- Keeps a robot's battery pack from rattling in its bay.
- Pack: 132 × 38 × 38 mm, 0.4 kg, with its long edges rounded to 9 mm. It lies on the closed bottom cover.
- Bay: its roof is 1.5 mm above the pack when the cover is shut, and moulding scatter changes that gap a little. Double-sided tape holds the pad to this roof; its lower face bears on the pack but isn't stuck to it.
- The pack is put in from below and must come out again for replacement, so nothing may hold it fast.
- Loads: the jolts of door sills, and the pack's weight when the robot is turned over.
- Dry and warm while charging.
- One in each robot, 50,000 a year.

A part that fills a varying gap has to be soft. Foam 2 mm thick in a 1.5 mm gap is squeezed by 0.5 mm, a quarter of its thickness, so it still presses when the gap grows by a few tenths. It also gives enough for the cover to close without force.

The pack's rounded edges leave a flat top 38 - 2 × 9 = 20 mm wide, and the pad has just that width. It is 100 mm long and so supports most of the 132 mm pack. On its 2000 mm² the pack's 4 N, with the robot upside down, come to only 0.002 MPa.

The corners are rounded to 2 mm, so that they don't lift when the pack slides in. The pad is cut from sheet on a steel-rule die.

CAD program (build123d, mm):

```python
"""Battery pad."""

from build123d import *

DRAFT = 0.6  # degrees, on every moulded wall over 3 mm high
BATTERY_PAD = (100, 20, 2, 2)


def shape(*corners):
    """A polygon; a third number rounds that corner."""
    with BuildSketch() as outline:
        ordered = [c[:2] for c in corners]
        area = sum(a[0] * b[1] - a[1] * b[0] for a, b in zip(ordered, ordered[1:] + ordered[:1]))
        Polygon(*(ordered if area > 0 else ordered[::-1]), align=None)
        for x, y, radius in (c for c in corners if len(c) == 3):
            fillet(outline.vertices().sort_by_distance((x, y, 0))[0], radius)
    return outline.sketch


def rect(x0, x1, y0, y1, radius=0):
    return shape(*((x, y, radius) if radius else (x, y) for x, y in ((x0, y0), (x1, y0), (x1, y1), (x0, y1))))


def prisms(outline, z0, z1, at=((0, 0),), draft=None, plane=Plane.XY):
    """The outline at z0, drawn out to z1 and narrowing by its draft."""
    angle = DRAFT * (abs(z1 - z0) > 3.01) if draft is None else draft
    way, solids = Vector(0, 0, z1 - z0), []
    for face in outline.faces():
        solid = Solid.extrude(Pos(0, 0, z0) * face, way)
        if angle:
            sides = [f for f in solid.faces() if abs(f.normal_at().Z) < 0.5]
            solid = solid.draft(sides, Plane(origin=(0, 0, z0), z_dir=way), angle)
        solids += [plane.location * Pos(*place) * solid for place in at]
    return solids


def pad(outline, z0, z1, at=((0, 0),), draft=None, plane=Plane.XY, mode=Mode.ADD):
    add(prisms(outline, z0, z1, at, draft, plane), mode=mode)


def cushion(length, width, thickness, radius):
    with BuildPart() as sheet:
        pad(rect(-length / 2, length / 2, -width / 2, width / 2, radius), 0, thickness)
    return sheet.part


result = cushion(*BATTERY_PAD)
```
